A rack server's side walls are 1 mm sheet, 87 mm high, and spread apart midway along its 830 mm length. A cross-member must tie them there.

Requirements, with x from the server's middle, y from the rack posts and z from its underside:

- wall inner faces at x = ±217.5
- flush M3 screws come in from outside at y = 351, z = 46 and 72
- spreading force 50 N
- four 11 mm hoses cross below, x = 83 to 129, up to z = 56; power and signal leads cross below z = 60 within 175 mm of the middle
- other leads, up to 12 mm thick, cross at z = 66 to 81, at x = -209 to -149 and -123 to -113
- the cover lies at z = 87
- removable, so that the coolant loops can be lifted out
- 3,000 a year

Leads cross at two levels, so the tie is a ladder: the upper ones thread through it, and the lower ones pass underneath with the hoses. Its windows are framed all round, so the upper leads must be unplugged at one end and drawn through before the ladder can be lifted out. It is 2 mm galvanised steel, punched on a turret and bent at both ends.

Over the middle 358 mm it spans z = 60 to 86, which clears the hoses by 4 mm. Two 4 mm bars run across, joined by posts, with windows 18 mm high between them. Towards the walls it deepens to z = 36, so that its end flanges hold two screws 26 mm apart and steady the wall against leaning. The flanges are tapped M3, four threads in 2 mm.

The screws sit 7 mm behind the ladder's plane, so 50 N also bends the bars. If both share it equally, that is 50 × 7 / (2 × 4 × 2² / 6) = 66 MPa, against a yield of 140 MPa. The flat ladder resists spreading better than squeezing, which is the price of its open windows.

The model, in CadQuery:

```python
"""Slotted brace."""

import cadquery as cq

HALF = 218.5
T = 1  # chassis sheet
WALL = HALF - T  # inside of the side walls
SLOTTED_Y, SLOTTED_LOW, SLOTTED_END_LOW, SLOTTED_STEP, BAR = 343, 60, 36, 179, 4
SLOTTED_T = 2
SLOTTED_POSTS = (-146, -78, -27, 27, 78, 146)
BRACE_TOP = 86
SIDES = (-1, 1)


def block(x, y, z):
    """A box between the limits x, y and z."""
    size = [abs(b - a) for a, b in (x, y, z)]
    return cq.Workplane("XY").box(*size).translate((sum(x) / 2, sum(y) / 2, sum(z) / 2))


SLOTTED_SEATS = [(SLOTTED_Y + 8, z) for z in (46, 72)]

end, y = WALL - 3 * SLOTTED_T, (SLOTTED_Y, SLOTTED_Y + SLOTTED_T)
brace = block((-end, end), y, (SLOTTED_END_LOW, BRACE_TOP)).cut(
    block((-SLOTTED_STEP, SLOTTED_STEP), y, (SLOTTED_END_LOW, SLOTTED_LOW))
)

low, high = SLOTTED_LOW + BAR, BRACE_TOP - BAR
posts = (-end, *SLOTTED_POSTS, end)
for a, b in zip(posts, posts[1:]):
    brace = brace.cut(block((a + BAR / 2, b - BAR / 2), y, (low, high)))
for s in SIDES:
    brace = brace.cut(
        block((s * (SLOTTED_STEP + BAR), s * (end - BAR / 2)), y, (SLOTTED_END_LOW + BAR, low))
    )

# bent end flanges
bend = 2  # inside bend radius
inside = WALL - SLOTTED_T
flange = (
    cq.Workplane("XY", origin=(0, 0, SLOTTED_END_LOW))
    .moveTo(end, y[0])
    .lineTo(inside - bend, y[0])
    .tangentArcPoint((WALL, y[1] + bend), relative=False)
    .lineTo(WALL, SLOTTED_Y + 14)
    .lineTo(inside, SLOTTED_Y + 14)
    .lineTo(inside, y[1] + bend)
    .tangentArcPoint((inside - bend, y[1]), relative=False)
    .lineTo(end, y[1])
    .close()
    .extrude(BRACE_TOP - SLOTTED_END_LOW)
)
brace = brace.union(flange).union(flange.mirror("YZ"))

# tapped M3
seats = cq.Workplane("YZ").pushPoints(SLOTTED_SEATS).circle(3 / 2).extrude(HALF, both=True)
brace = brace.cut(seats)

result = brace
```
